- The outer skin of a robot's drawer cabinet: floor, sides and roof in one look. The drawers hang on frames inside.
- Datum: on the underside, in the middle of its width, front toward −y; it runs from y = −123 to 101.
- Matches a back panel and a lowest drawer front 260 mm wide with R24 corners; outside height 302.
- Slides on from the rear over a front plate of 256.6 × 298.6 mm, corners R22.3.
- Floor: M5 bolts at (±70, ±35) clamp it under the frames' feet; a round-ended bush, 48 × 18, locates it at (20, 72). The floor stands on a flat ring, 160 × 172 mm outside, centred on (0, 6).
- Roof, M3 threads for a housing: (±91, −56.5), (±91, 55.5).
- Roof, M3 screws from inside: (−67 and 57, −73.1 and −13.1), (−46, −86.3), (33, −86.3). A grommet for a 20 mm hole at (20, 70).
- About 0.8 kg stands on the roof. Wiped with disinfectant.
- 20 a year.

The drawers hang on the frames, so the skin can be thin: 1.2 mm aluminium, about 0.8 kg. It leaves 0.5 mm all round the front plate, enough to slide on.

I make it as one strip, laser-cut with all its holes and rolled at four R24 corners. Two halves would need a second weld. One strip needs a single seam, and I place it in the floor at x = −52, between the bush's hole and the bolt at −70, where the weld meets neither. The gap is 0.2 mm, closed by TIG welding and ground flush on both faces: a bead inside would jam on the front plate, with its 0.5 mm, and one below would lift the floor off its ring.

The bush's hole is 48.6 × 18.6 mm, 0.3 mm free all round, so the bush sets the position. On the bush alone the skin could turn by 1.1°; the M5 bolts, 0.5 mm free in their 6 mm holes, stop it sooner.

A 1.2 mm roof is too thin to tap, so the housing's four threads are clinch nuts in 4.2 mm holes. The other roof screws pass through 3.4 mm holes. Powder coating finishes it.

The model, in FreeCAD:

```python
"""Sleeve."""

import FreeCAD as App
import Part
from FreeCAD import Vector

CLEAR = {3: 3.4, 4: 4.5, 5: 5.5}  # clearance holes, ISO 273 medium
CLINCH = {3: (4.2, 6.3, 1.5), 4: (5.4, 7.9, 2), 5: (6.4, 8.7, 2)}  # self-clinching nuts: hole, body, height
NECK_BOLTS = [(x, y) for x in (-70, 70) for y in (-35, 35)]  # M5, through the floor
RISER = (48.6, 18.6)
RISER_X = 20
RISER_Y = 72
CAB_W, CAB_H, CAB_R, CAB_FRONT, CAB_BACK = 260, 302, 24, -123, 101
TRAY_T = 1.2
SLEEVE_T = 1.2
SEAM_X, SEAM_GAP = -52, 0.2  # welded seam in the floor
HOUSING_FRONT = -102
HOUSING_T = 2.5
HOUSING_Y = (HOUSING_FRONT + CAB_BACK) / 2
HOUSING_SCREWS = [(x, HOUSING_Y + y) for x in (-91, 91) for y in (-56, 56)]
PORT_PANEL_Y = HOUSING_FRONT + HOUSING_T + 0.2
PORT_SCREWS = [(x, PORT_PANEL_Y + 13) for x in (-46, 33)]
COMPUTER_X = -5
COMPUTER_Y = PORT_PANEL_Y + TRAY_T
COMPUTER_HOLES = [(COMPUTER_X + x, COMPUTER_Y + y) for x in (-62, 62) for y in (25, 85)]
GROMMET_Y, GROMMET_D = RISER_Y - 2, 20


def rounded_box(inset):
    """The cabinet's rounded outline, moved inward by inset, from front to back."""
    box = Part.makeBox(CAB_W - 2 * inset, CAB_BACK - CAB_FRONT, CAB_H - 2 * inset,
                       Vector(-CAB_W / 2 + inset, CAB_FRONT, inset))
    return box.makeFillet(CAB_R - inset, [e for e in box.Edges if e.BoundBox.YLength > 1])


def slot(length, width, x, y, depth):
    """An upright slot, centred on x, y, from z = 0 up."""
    r = width / 2
    a = length / 2 - r
    outline = Part.Wire([
        Part.LineSegment(Vector(x - a, y - r, 0), Vector(x + a, y - r, 0)).toShape(),
        Part.Arc(Vector(x + a, y - r, 0), Vector(x + a + r, y, 0), Vector(x + a, y + r, 0)).toShape(),
        Part.LineSegment(Vector(x + a, y + r, 0), Vector(x - a, y + r, 0)).toShape(),
        Part.Arc(Vector(x - a, y + r, 0), Vector(x - a - r, y, 0), Vector(x - a, y - r, 0)).toShape(),
    ])
    return Part.Face(outline).extrude(Vector(0, 0, depth))


def holes(points, d, z):
    """Cutters for round holes through the sheet whose underside is at z."""
    return [Part.makeCylinder(d / 2, SLEEVE_T, Vector(x, y, z)) for x, y in points]


sleeve = rounded_box(0).cut(rounded_box(SLEEVE_T))
seam = Part.makeBox(SEAM_GAP, CAB_BACK - CAB_FRONT, 4 * SLEEVE_T,
                    Vector(SEAM_X - SEAM_GAP / 2, CAB_FRONT, -2 * SLEEVE_T))
cutters = [seam, slot(*RISER, RISER_X, RISER_Y, SLEEVE_T)]
cutters += holes(NECK_BOLTS, 6, 0)
roof = CAB_H - SLEEVE_T
cutters += holes(HOUSING_SCREWS, CLINCH[3][0], roof)
cutters += holes(COMPUTER_HOLES + PORT_SCREWS, CLEAR[3], roof)
cutters += holes([(RISER_X, GROMMET_Y)], GROMMET_D, roof)

result = sleeve.cut(cutters)
Part.show(result)
```
